The flight controller must not feel the rotors, which turn at 52 times a second in hover. It rides with the radio receiver on a sprung platform, and you are designing the platform. Aim for a natural frequency near 20 Hz.

Datum: the platform's centre, seen from above. Four rubber mounts with M3 threads stand at x = ±48, y = ±36, each 0.6 N/mm. The controller is 84 × 46 mm and 75 g, centred, with M3 threads underneath at x = ±32, y = ±15. The receiver is 44 × 18 mm and 14 g, stuck down at y = -43. Screws add about 5 g.

Leads rise through 50 mm openings centred at x = ±81, y = ±81; stay clear of them. The platform is under a canopy, so it is dry but dusty. One per aircraft, 40 a year.

Here mass is useful. Four mounts give 2.4 N/mm, and 20 Hz on that asks for about 0.15 kg. Controller, receiver and screws bring 94 g, so the tray should weigh some 60 g.

A flat plate of 2 mm aluminium, 120 × 110 mm, weighs about 67 g. The total of 0.16 kg then swings at √(2,400 / 0.16) / 2π = 19.5 Hz, well below the rotors' 52. The plate is also stiff, so the mounts do the moving.

The size follows from what it carries. The receiver's outer edge is at 52 mm and the tray's at 55. Sideways there are 12 mm beyond the mounts' centres. The corners, rounded to 8 mm, stay clear of the openings for the leads.

Eight 3.4 mm holes take M3 screws for mounts and controller. There is a 50 × 26 mm slot in the middle. One laser cut makes it all.

The part in FreeCAD (millimetres):

```python
"""Tray."""

import FreeCAD as App
import Part
from FreeCAD import Vector

CLEAR = {3: 3.4, 4: 4.5, 5: 5.5}  # clearance holes
TRAY = (120, 110)
TRAY_T = 2
DAMPER_AT = (48, 36)
PILOT_SCREW = (32, 15)
SIGNS = [(1, -1), (1, 1), (-1, 1), (-1, -1)]  # of x and y in the four quadrants


def corners(x, y):
    return [(sx * x, sy * y) for sx, sy in SIGNS]


def cylinders(points, d, height):
    return [Part.makeCylinder(d / 2, height, Vector(x, y, 0)) for x, y in points]


def slot(length, width, height):
    r = width / 2
    x = length / 2 - r
    wire = Part.Wire([
        Part.LineSegment(Vector(-x, -r, 0), Vector(x, -r, 0)).toShape(),
        Part.Arc(Vector(x, -r, 0), Vector(x + r, 0, 0), Vector(x, r, 0)).toShape(),
        Part.LineSegment(Vector(x, r, 0), Vector(-x, r, 0)).toShape(),
        Part.Arc(Vector(-x, r, 0), Vector(-x - r, 0, 0), Vector(-x, -r, 0)).toShape(),
    ])
    return Part.Face(wire).extrude(Vector(0, 0, height))


DAMPERS = corners(*DAMPER_AT)
PILOT_SCREWS = corners(*PILOT_SCREW)


def make_tray():
    length, width = TRAY
    tray = Part.makeBox(length, width, TRAY_T, Vector(-length / 2, -width / 2, 0))
    upright = [e for e in tray.Edges if e.BoundBox.ZLength > TRAY_T / 2]
    tray = tray.makeFillet(8, upright)
    holes = cylinders(DAMPERS + PILOT_SCREWS, CLEAR[3], TRAY_T)
    return tray.cut(holes + [slot(50, 26, TRAY_T)])


result = make_tray()
Part.show(result)
```
